Behind a servo motor's body, this piece carries the rear bearing and houses the encoder and connectors, safe from splashed coolant. From the joint plane at z = 0, with +z toward the motor, the body offers a 196 mm bore 11 mm deep, eight M8 threads on a 220 mm circle, 15 degrees either side of the diagonals, and a dowel at 225 degrees on a 210 mm circle; the 80 x 21 mm bearing has its front face at z = 7, bears 360 N and must slide 0.2 mm against a 3.5 mm wave spring and 1 mm shim; the winding, with its thermostats, reaches z = 3 between radii of 52 and 78 mm, and its leads pass to the rear. The encoder mounts at z = -27 on two M4 screws 90 mm apart, two receptacles with 57.2 and 38.1 mm square flanges sit on top at z = -69.5, 25 and 35 mm either side of the axis, and 400 pieces a year must fit within 270 mm square and 165 mm behind the joint. Two sockets for the winding's leads also stand at z = -27, on a 90 mm circle: one on two M4 screws 15 degrees either side of the bottom, the other on two M3 screws 8 degrees either side of the top. The earth lug takes an M6 screw in the same plane, at 200 degrees on a 132 mm circle. A flat cover with a gasket closes the rear against coolant, on four M5 screws on the diagonals of a 182 mm circle.

Plate, bearing hub and box make one hollow shape with many bosses. I sand cast it in A356, with 1 degree of draft outside and 6 mm walls, and machine only the faces that mate.

The bearing seat is 80.02 mm, so the outer ring can slide. Its floor lies 4.5 mm behind the bearing, for spring and shim, and an O-ring groove in the seat keeps the ring from creeping round. A ring-shaped hollow round the hub, 13 mm deep behind the joint, gives the leads room to bend. Two holes with 3 mm webs take their grommets.

The larger receptacle's flange ends 98 mm behind the joint, so the box runs to 109 mm. It is an octagon 168 mm across. The pad on top is 11 mm thick: the receptacles' screw holes are at most 8.6 mm deep and stay blind, so coolant cannot follow the screws inside. The open rear gives access to everything in the box.

The model, in CadQuery:

```python
"""Rear housing. Origin: the middle of the joint face."""

import math
import cadquery as cq

SPIGOT_PLAY = 0.06
DOWEL_PLAY = 0.1
LEAD_IN = 0.8
PITCH = {3: 0.5, 4: 0.7, 5: 0.8, 6: 1, 8: 1.25}
TAP_DRILL = {3: 2.5, 4: 3.3, 5: 4.2, 6: 5, 8: 6.8}
CLEARANCE = {3: 3.4, 4: 4.5, 5: 5.5, 6: 6.6, 8: 9}
RUNOUT, PAD_RUNOUT = 3, 2  # pitches drilled past a thread; the pad's holes stay blind
DRAFT, POCKET_DRAFT, CAST_FILLET = 1, 2, 3
SCREW, SCREW_CIRCLE, SCREW_SPREAD, COUNTERBORE = 8, 220, 15, 14
SCREW_GRIP = 10
SPIGOT_D = 196
REAR_SPIGOT_L = 10
O_RING_D = 192
O_GROOVE_W = 3.15
O_GROOVE_AT = 3
DOWEL_D = 5
DOWEL_CIRCLE = 210
DOWEL_DEPTH = 7
FACE_W = 140
BARREL_D = 225
VALLEY_R = 4
PLATE_W, PLATE_T = 214, 23
BOX_W, BOX_DIAGONAL, BOX_END, BOX_EDGE_R, PAD_HEIGHT = 168, 199.5, 109, 2, 87
BOX_WALL, PAD_WALL, PAD_STOCK, COVER_BOSS_D, MOUTH_R = 6, 11, 1.5, 14, 4.5
WINDING_ROOM_D, WINDING_ROOM_DEPTH = 180, 13
REAR_HUB_D, SHAFT_HOLE = 100, 34
BOSS_D, BOSS_FACE = 102, 27
LEAD_CIRCLE = 132
POWER_LEAD_ANGLE = 315
SENSOR_LEAD_ANGLE = 45
GROMMET_WEB = 3
EARTH_SCREW = 6
EARTH_ANGLE = 200
EARTH_BOSS_D = 15
COVER_SCREW = 5
COVER_CIRCLE = 182
COVER_THREAD = 11
RECEPTACLE_AT = 69.5
POWER = dict(side=-25, thread=50.8, bore=45.5, high=22.2, flange=57.2, holes=44.5, screw=4, tapped=7.2, body=47.6, hole=49, pin=5.7, cup=8)
SIGNAL = dict(side=35, thread=31.8, bore=27.5, high=19.1, flange=38.1, holes=29.4, screw=3, tapped=5.5, body=28.6, hole=30, pin=1.6, cup=2.6)
REAR_BEARING = (35, 80, 21)
REAR_BEARING_AT = 7
REAR_BEARING_PLAY = 0.02
CREEP_GROOVE_D = 84.1  # its O-ring keeps the floating ring from turning when the seat has grown hot
WAVE_H = 3.5
SHIM_T = 1
WING_SCREW = 4
WING_CIRCLE = 90
WING_THREAD = 9
PHASE_PLUG = dict(side=-1, at=56, ways=3, pitch=11, first=16, thick=13, long=30, wall=1.5, entry=14, grip=16, spread=15, screw=4, tapped=9)
SENSOR_PLUG = dict(side=1, at=52, ways=2, pitch=3, first=6, thick=6, long=14, wall=1, entry=7, grip=8, spread=8, screw=3, tapped=7)
REAR_BORE_FLOOR = REAR_BEARING_AT - REAR_BEARING[2] - WAVE_H - SHIM_T
CREEP_RING_AT = REAR_BEARING_AT - REAR_BEARING[2] / 2


def polar(radius, angle):
    return radius * math.cos(math.radians(angle)), radius * math.sin(math.radians(angle))


def circle_of(diameter, count, start=0):
    return [polar(diameter / 2, start + 360 * k / count) for k in range(count)]


def square_of(wide, high, x=0, y=0):
    return [(x + i * wide / 2, y + j * high / 2) for i, j in ((1, 1), (-1, 1), (-1, -1), (1, -1))]


def slope(angle):
    return math.tan(math.radians(angle))


SCREWS = [polar(SCREW_CIRCLE / 2, 45 + 90 * k + side * SCREW_SPREAD) for k in range(4) for side in (-1, 1)]
REAR_DOWEL = circle_of(DOWEL_CIRCLE, 2, 45)[1]
COVER_SCREWS = circle_of(COVER_CIRCLE, 4, 45)
WING_SCREWS = circle_of(WING_CIRCLE, 2)
EARTH = polar(LEAD_CIRCLE / 2, EARTH_ANGLE)
POWER_GROMMET = dict(at=polar(LEAD_CIRCLE / 2, POWER_LEAD_ANGLE), hole=20, bore=15, rim=25, seat=27)
SENSOR_GROMMET = dict(at=polar(LEAD_CIRCLE / 2, SENSOR_LEAD_ANGLE), hole=12, bore=8, rim=16, seat=18)
PAD = cq.Plane(origin=(0, PAD_HEIGHT, -RECEPTACLE_AT), xDir=(1, 0, 0), normal=(0, 1, 0))


def bore(body, plane, spots, diameter, depth):
    """A hole that goes down from each spot on the plane."""
    return body.cut(cq.Workplane(plane).pushPoints(spots).circle(diameter / 2).extrude(-depth))


def drill_depth(size, thread, runout=RUNOUT):
    return thread + runout * PITCH[size]


def tapped(body, plane, spots, size, thread, runout=RUNOUT):
    body = bore(body, plane, spots, size, thread)
    return bore(body, plane, spots, TAP_DRILL[size], drill_depth(size, thread, runout))


def facing_back(z):
    """The plane at z whose normal is -z; spots on it are given through mirrored()."""
    return cq.Plane(origin=(0, 0, z), xDir=(-1, 0, 0), normal=(0, 0, -1))


def mirrored(spots):
    return [(-x, y) for x, y in spots]


def turned(points):
    """The solid turned about Z from its (r, z) outline."""
    return cq.Workplane("XZ").polyline(points).close().revolve(360, (0, 0, 0), (0, 1, 0))


def spigot_outline(face, way, length):
    """The (r, z) points of a spigot with its O-ring groove, from its root at z = face to its tip."""
    r, groove = (SPIGOT_D - SPIGOT_PLAY) / 2, O_RING_D / 2
    steps = [(r, 0), (r, O_GROOVE_AT), (groove, O_GROOVE_AT), (groove, O_GROOVE_AT + O_GROOVE_W), (r, O_GROOVE_AT + O_GROOVE_W), (r, length - LEAD_IN), (r - LEAD_IN, length)]
    return [(radius, face + way * z) for radius, z in steps]


def cross_outline(across, tip_radius):
    """The barrel with a flat-topped block on each of its four sides."""
    side, half, barrel = across / 2, FACE_W / 2, BARREL_D / 2
    valley = math.sqrt((barrel + VALLEY_R) ** 2 - (half + VALLEY_R) ** 2)
    share = barrel / (barrel + VALLEY_R)
    x, y = valley * share, (half + VALLEY_R) * share  # where the valley's round meets the barrel
    corner = [(side, half - tip_radius), (side - tip_radius, half), (valley, half), (x, y),
              (y, x), (half, valley), (half, side - tip_radius), (half - tip_radius, side)]
    outline = cq.Workplane("XY").moveTo(side, tip_radius - half)
    for _ in range(4):
        outline = (
            outline.lineTo(*corner[0])
            .tangentArcPoint(corner[1], relative=False)
            .lineTo(*corner[2])
            .tangentArcPoint(corner[3], relative=False)
            .tangentArcPoint(corner[4], relative=False)
            .tangentArcPoint(corner[5], relative=False)
            .lineTo(*corner[6])
            .tangentArcPoint(corner[7], relative=False)
        )
        corner = [(-v, u) for u, v in corner]
    return outline.close()


def octagon(across, diagonal, top):
    side, reach = across / 2, diagonal / math.sqrt(2)
    right = [(reach - side, -side), (side, side - reach), (side, reach - side), (reach - top, top)]
    return right + mirrored(reversed(right))


def box_outline(top, grow):
    points = octagon(BOX_W + 2 * grow, BOX_DIAGONAL + 2 * grow, top + grow)
    return cq.Sketch().polygon(points + points[:1]).vertices().fillet(BOX_EDGE_R + grow).reset()


def box_mouth():
    points = octagon(BOX_W - 2 * BOX_WALL, BOX_DIAGONAL - 2 * BOX_WALL, PAD_HEIGHT - PAD_WALL)
    return (
        cq.Sketch()
        .polygon(points + points[:1])
        .push(COVER_SCREWS)
        .circle(COVER_BOSS_D / 2, mode="s")
        .reset()
        .vertices()
        .fillet(MOUTH_R)
        .reset()
    )


def rear_shell(stock=0):
    """Plate and box as cast, with the stock on the joint face, on the mouth and on the encoder's and the earth lug's bosses."""
    box_l, boss_h = BOX_END - PLATE_T + stock, BOSS_FACE - PLATE_T + stock
    root = box_outline(PAD_HEIGHT + PAD_STOCK, (BOX_END - PLATE_T) * slope(DRAFT))
    end = box_outline(PAD_HEIGHT + PAD_STOCK, -stock * slope(DRAFT))
    room = (
        cq.Workplane("XY", origin=(0, 0, -BOX_END - stock))
        .placeSketch(box_mouth())
        .extrude(box_l, taper=DRAFT)
        .faces(">Z")
        .edges()
        .fillet(CAST_FILLET)
    )
    box = (
        cq.Workplane("XY", origin=(0, 0, -BOX_END - stock))
        .placeSketch(end, root.moved(cq.Location(cq.Vector(0, 0, box_l))))
        .loft(ruled=True)
    )
    plate = cross_outline(PLATE_W, BOX_EDGE_R).extrude(PLATE_T + stock, taper=DRAFT).translate((0, 0, -PLATE_T))
    shell = plate.union(box).cut(room)
    for spot, d in (((0, 0), BOSS_D), (EARTH, EARTH_BOSS_D)):
        boss = cq.Solid.makeCone(d / 2, d / 2 + boss_h * slope(5), boss_h, cq.Vector(*spot, -PLATE_T - boss_h), cq.Vector(0, 0, 1))
        shell = shell.union(cq.Workplane(obj=boss))
    ledges = shell.faces("|Z").filter(lambda f: abs(f.Center().z + PLATE_T) < 0.1).vals()
    roots = [edge for ledge in ledges for wire in ledge.innerWires() for edge in wire.Edges()]
    return shell.newObject(roots).fillet(BOX_EDGE_R)


def winding_room(rise=1):
    """The ring-shaped hollow round the bearing hub, for the leads."""
    inner, outer, top = REAR_HUB_D / 2, WINDING_ROOM_D / 2, REAR_SPIGOT_L + rise
    lean, down = rise * slope(POCKET_DRAFT), (REAR_SPIGOT_L + WINDING_ROOM_DEPTH) * slope(POCKET_DRAFT)
    ring = turned([(inner - lean, top), (inner + down, -WINDING_ROOM_DEPTH), (outer - down, -WINDING_ROOM_DEPTH), (outer + lean, top)])
    return ring.faces("<Z").edges("%CIRCLE").fillet(CAST_FILLET)


def receptacle_screws(size):
    return square_of(size["holes"], size["holes"], size["side"])


def foot_screws(size):
    return [polar(WING_CIRCLE / 2, 90 * size["side"] + way * size["spread"]) for way in (-1, 1)]


seat = (REAR_BEARING[1] + REAR_BEARING_PLAY) / 2
housing = (
    rear_shell()
    .union(turned([(0, 0), *spigot_outline(0, 1, REAR_SPIGOT_L), (0, REAR_SPIGOT_L)]))
    .cut(winding_room())
    .cut(turned([(0, REAR_SPIGOT_L), (seat + LEAD_IN, REAR_SPIGOT_L), (seat, REAR_SPIGOT_L - 2), (seat, REAR_BORE_FLOOR), (SHAFT_HOLE / 2, REAR_BORE_FLOOR),
                 (SHAFT_HOLE / 2, -BOSS_FACE), (0, -BOSS_FACE)]))
    .cut(cq.Workplane("XY", origin=(0, 0, CREEP_RING_AT - O_GROOVE_W / 2)).circle(CREEP_GROOVE_D / 2).extrude(O_GROOVE_W))
    .cut(
        cq.Workplane("XY", origin=(0, PAD_HEIGHT, -PLATE_T - BOX_END))
        .box(BOX_W, PLATE_W / 2 - PAD_HEIGHT, BOX_END, centered=(True, False, False))
    )
)

plate_back = facing_back(-PLATE_T)
housing = bore(housing, plate_back, SCREWS, CLEARANCE[SCREW], PLATE_T)
housing = bore(housing, plate_back, SCREWS, COUNTERBORE, PLATE_T - SCREW_GRIP)
housing = bore(housing, "XY", [REAR_DOWEL], DOWEL_D + DOWEL_PLAY, DOWEL_DEPTH)
for grommet in (POWER_GROMMET, SENSOR_GROMMET):
    housing = bore(housing, "XY", [grommet["at"]], grommet["hole"], PLATE_T)
    housing = bore(housing, "XY", [grommet["at"]], grommet["seat"], PLATE_T - GROMMET_WEB)

boss_back = facing_back(-BOSS_FACE)
housing = tapped(housing, boss_back, WING_SCREWS, WING_SCREW, WING_THREAD)
for size in (PHASE_PLUG, SENSOR_PLUG):
    housing = tapped(housing, boss_back, foot_screws(size), size["screw"], size["tapped"])
housing = bore(housing, boss_back, mirrored([EARTH]), EARTH_SCREW, BOSS_FACE - WINDING_ROOM_DEPTH)

housing = tapped(housing, facing_back(-BOX_END), COVER_SCREWS, COVER_SCREW, COVER_THREAD)
for size in (POWER, SIGNAL):
    housing = bore(housing, PAD, [(size["side"], 0)], size["hole"], PAD_WALL + 3)
    housing = tapped(housing, PAD, receptacle_screws(size), size["screw"], size["tapped"], PAD_RUNOUT)

result = housing
```
